A gantry's boom carries steel slabs on its tail to balance the arm at the other end. The slabs stand in a closed box, with one of these walls before them and one behind.

- Datum: the boom's centreline, with z from its underside.
- Eight slabs, each 1200 long across the boom, 480 high and 178 kg, stand on edge with their undersides at z = −104.
- The boom ends in a 340 square box of 10 mm plate, which meets the front wall from z = 0 to 340.
- Box and slabs weigh 1.7 t, centred 300 behind the front wall.
- Gussets from the boom's sides and top also meet the front wall. Floor, lid and end plates join both walls.
- People handle the box when they load it.
- 60 walls a year.

The front wall hands the whole weight over to the boom: 1.7 t × 9.81 × 0.3 m = 5.0 kN m. Over the boom's height that is a pull of about 5.0 / 0.33 = 15 kN at the upper weld, or 15,000 / (340 × 10) = 4.4 MPa across its width. The gussets spread it over the wall.

The wall itself is stressed far more, because it bends. The lid pulls on it and the floor pushes, each with 5.0 / 0.55 = 9.1 kN. The gussets on top take the pull, but none backs the wall below the boom, where the floor pushes 109 under the boom's underside: 9.1 kN × 109 mm = 0.99 kN m. If only the boom's width of wall resists, that is 990,000 / (340 × 10² / 6) = 175 MPa, half of S355's yield of 355 MPa.

So 10 mm S355 plate does, the same thickness as the boom's end that it is welded to. It is laser-cut to 1320 × 560, with no holes. It reaches from z = −114, the underside of a 10 mm floor, to z = 446. The slabs have 60 mm free at each end and 60 above them under a 10 mm lid.

The rear wall has less to carry, but I make both alike, so there is one blank to cut. Edges are broken by 0.3 for the hands that load the box.

The part in build123d (millimetres):

```python
"""Counterweight wall, drawn flat: x runs across the boom from its centreline, y up from the wall's lower edge (the brief's z = -114), and z through its thickness."""

import math
from build123d import *

PX = (1, 0, 0)
PY = (0, 1, 0)
UP = (0, 0, 1)
CUT = Mode.SUBTRACT


def at(x=0, y=0, z=0, up=UP, along=None):
    """A place whose z axis points up and whose x axis points along."""
    return Location(Plane((x, y, z), x_dir=along or (PY if up[0] else PX), z_dir=up))


EDGE_BREAK = 0.3  # on the cut edges of sheet and plate that a hand meets
BOOM_T = 10
WEIGHT_W = 1340
WEIGHT_H = 560


def outline(points):
    """A face through corners (x, y) or (x, y, radius)."""
    runs = []
    for k, point in enumerate(points):
        here = Vector(*point[:2])
        if len(point) == 2 or not point[2]:
            runs.append([here])
            continue
        back, ahead = ((Vector(*p[:2]) - here).normalized() for p in (points[k - 1], points[(k + 1) % len(points)]))
        half = math.acos(back.dot(ahead)) / 2
        leg, inset = point[2] / math.tan(half), point[2] / math.sin(half) - point[2]
        runs.append([here + back * leg, here + (back + ahead).normalized() * inset, here + ahead * leg])
    edges = [Edge.make_three_point_arc(*run) for run in runs if len(run) == 3]
    edges += [Edge.make_line(a[-1], b[0]) for a, b in zip(runs, runs[1:] + runs[:1]) if (a[-1] - b[0]).length > 1e-6]
    face = Face(Wire(edges))
    return face if face.normal_at().Z > 0 else -face


def oblong(w, h, x=0, y=0, r=0):
    return [(x - w / 2, y - h / 2, r), (x + w / 2, y - h / 2, r), (x + w / 2, y + h / 2, r), (x - w / 2, y + h / 2, r)]


def prism(section, z0, z1, face=Location(), mode=Mode.ADD, taper=0):
    """Extrudes a section, or a list of its corners, from z0 to z1 over a face."""
    section = outline(section) if isinstance(section, list) else section
    extrude(face * Pos(0, 0, z0) * section, amount=z1 - z0, taper=taper, mode=mode)


def holes(face, spots, d, depth):
    """Holes down from a face; threads are drawn at their major diameter."""
    with Locations(*on(face * Pos(0, 0, -depth / 2), spots)):
        Cylinder(d / 2, depth, mode=CUT)


def on(face, spots):
    return [face * Pos(*spot) for spot in spots]


def plate(corners, t, *drilled, windows=()):
    """A flat piece: its outline, sets of through holes (spots, diameter) and windows."""
    with BuildPart() as piece:
        prism(corners, 0, t)
        for window in windows:
            prism(window, 0, t, mode=CUT)
        for spots, d in drilled:
            holes(at(z=t), spots, d, t)
    return piece.part


def deburred(t):
    """Breaks the edges of a piece's outline and windows, on both faces of its sheet or plate."""
    across = lambda edge: edge.geom_type == GeomType.LINE and abs(edge.length - t) < 1e-6

    def with_broken_edges(make):
        def piece(*sizes, as_cut=False):
            blank = make(*sizes)
            if as_cut:
                return blank
            with BuildPart() as dressed:
                add(blank)
                cut_faces = [face for face in dressed.faces() if any(map(across, face.edges()))]
                chamfer([edge for face in cut_faces for edge in face.edges() if not (across(edge) or edge.is_closed)], EDGE_BREAK)
            return dressed.part

        return piece

    return with_broken_edges


@deburred(BOOM_T)
def make_counterweight_wall():
    return plate(oblong(WEIGHT_W - 2 * BOOM_T, WEIGHT_H, y=WEIGHT_H / 2), BOOM_T)


result = make_counterweight_wall()
```
